- Two parallel hinge sleeves must be held together as one rigid link, between a chamber and its 180 kg door. This part joins them.
- Sleeves: 304L, 38 mm outside, with vertical axes 90 mm apart. Heights from the lower lug's face: one runs from 10 to 151.5 mm, the other from 0.5 to 142 mm.
- A spring lever, 8 mm thick, is welded upright to the front face, 56 to 64 mm from the chamber-side sleeve's axis.
- Loads: 1.8 kN of door weight from one sleeve to the other; 100 N·m about the vertical if the open door is pushed against its stop and one link takes it all.
- Indoors, bare metal. 24 a year.

Between the sleeves 52 mm is free on the line of their axes, and that is the width. They overlap in height from 10 to 142 mm. A plate 124 mm high, centred there, stops 4 mm short at each end, so the welds can turn the corner without reaching a bearing face.

Pushing the open door against its stop sets the thickness. 100 N·m across a plate 124 mm high and 10 mm thick gives 100,000/2,067 = 48 MPa. At 5 mm it would be 194 MPa, too near yield. The door's weight, 1.8 kN over the 90 mm offset, adds only about 6 MPa.

It is a plain rectangle, laser-cut from 304L to match the sleeves, with a flat front for the spring lever. The link is pickled after welding, which takes off the heat tint, and then passivated.

The part in FreeCAD (millimetres):

```python
"""Link web.

The origin is the plate's centre, midway between the sleeves' axes and 76 above the lower lug's face. Y is up, and +Z points out of the front face.
"""

import FreeCAD as App
import Part
from FreeCAD import Vector

HINGE_X = 1140
FLOAT_X = 1050
KNUCKLE_D = 38
LINK_H = 124
WEB_T = 10

web_w = HINGE_X - FLOAT_X - KNUCKLE_D
web = Part.makeBox(web_w, LINK_H, WEB_T, Vector(-web_w / 2, -LINK_H / 2, -WEB_T / 2))

result = web
Part.show(result)
```
